Design the base of the swinging bracket that carries a handling vehicle's short boom. All positions are from the upright swing axis.

- Below: a hollow post, whose head of 160 mm diameter carries this part. The head's height can be matched to it. A shoulder of 226 mm diameter on the post supports the underside, 2.3 mm above the deck.
- Above: two upright cheeks, each 15 mm thick, with inner faces 92.3 mm either side of the axis. They run from 175 mm behind it to 175 mm ahead.
- The boom between the cheeks is 120 mm wide. At its lowest it slopes down from 31 mm above this part's underside, at 100 mm ahead, to 6 mm above it at 148 mm ahead, and stays low from there on.
- Load: an overturning moment of 5.2 kN m from the boom, passed from the cheeks to the post.
- Indoor use, painted surroundings, three a year.

The boom's 5.2 kN m has to cross from two cheeks to a round post, so the way should be short. A central hole of 160.4 mm takes the post's head, and its edge lies only 12 mm inside the cheeks' inner faces.

I make the plate 25 mm thick in S355. That leaves room for a groove weld 15 mm deep round the head, with 10 mm of land below it. The weld ring, 160 mm outside and 130 inside, has 227,000 mm³, so it sees 23 MPa.

At its lowest, the boom dips into the plate's thickness. A notch 130 mm wide, open to the front and starting 100 mm ahead of the axis, gives it 5 mm each side. About 20 mm of plate remains between notch and hole.

The outline, 362 x 230.6 mm, stands 6 mm beyond the cheeks' ends and 8 mm beyond their outer faces, as a ledge for fillet welds. It is one laser-cut profile with nothing to machine.

The part in build123d (millimetres):

```python
"""Nose base."""

from build123d import *

SWING_X = 665
BRACKET_BASE_T = 25
KINGPOST_HEAD_D = 160
FOOT_GAP = 184.6
FOOT_CHEEK_T = 15
FOOT_GRIP = FOOT_GAP + 2 * FOOT_CHEEK_T
PITCH = {3: 0.5, 4: 0.7, 5: 0.8, 6: 1, 8: 1.25, 10: 1.5, 12: 1.75, 16: 2, 20: 2.5}
TAP_DRILL = {3: 2.5, 4: 3.3, 5: 4.2, 6: 5, 8: 6.8, 10: 8.5, 12: 10.2, 16: 14, 20: 17.5}
REAM_STOCK = 0.3
PZ = (0, 0, 1)


def pilot_depth(bore):
    """How deep the tap drill goes at its full diameter."""
    return bore.depth + 3 * PITCH[bore.d] * bore.blind


def drill(bores):
    """Cuts holes into the part being built; threads are plain, at their major diameter."""
    tools = []
    for b in bores:
        steps = [(b.sink / 2, 0), (b.d / 2, (b.sink - b.d) / 2)] if b.sink else [(b.d / 2, 0)]
        steps.append((b.d / 2, b.depth - 0.5 * (b.blind and b.kind == "reamed")))
        if b.blind and b.kind == "reamed":
            steps += [((b.d - REAM_STOCK) / 2, b.depth - 0.5), ((b.d - REAM_STOCK) / 2, b.depth)]
        if b.blind and b.kind == "tapped":
            steps += [(TAP_DRILL[b.d] / 2, b.depth), (TAP_DRILL[b.d] / 2, pilot_depth(b))]
        steps.append((0, steps[-1][1] + 0.6 * steps[-1][0] * b.blind))
        section = Face(Wire.make_polygon([(0, 0, 0), *((r, 0, z) for r, z in steps)]))
        tools.append(Plane(b.at, z_dir=b.along).location * Solid.revolve(section, 360, Axis.Z))
    add(tools, mode=Mode.SUBTRACT)


def rounded(corners):
    """A face from its corners; a third number rounds that corner."""
    with BuildSketch(mode=Mode.PRIVATE) as sketch:
        add(Face(Wire.make_polygon([c[:2] for c in corners])))
        for x, y, r in (c for c in corners if len(c) == 3):
            fillet(sketch.vertices().sort_by_distance((x, y, 0))[0], r)
    return sketch.sketch


def plate(outline, thickness, bores=(), windows=()):
    """A flat piece on z = 0."""
    with BuildPart() as part:
        extrude(outline, thickness, PZ)
        for window in windows:
            extrude(window, thickness, PZ, mode=Mode.SUBTRACT)
        if bores:
            drill(bores)
    return part.part


def disc(d, at=(0, 0)):
    return Face(Wire.make_circle(d / 2, Plane((*at, 0))))


BRACKET_SPAN = (490, 840)

back, front, half = BRACKET_SPAN[0] - SWING_X - 6, BRACKET_SPAN[1] - SWING_X + 6, FOOT_GRIP / 2 + 8
outline = [(back, -half, 8), (front, -half, 8), (front, -65, 8), (100, -65, 8), (100, 65, 8), (front, 65, 8), (front, half, 8), (back, half, 8)]

result = plate(rounded(outline), BRACKET_BASE_T, (), [disc(KINGPOST_HEAD_D + 0.4)])
```
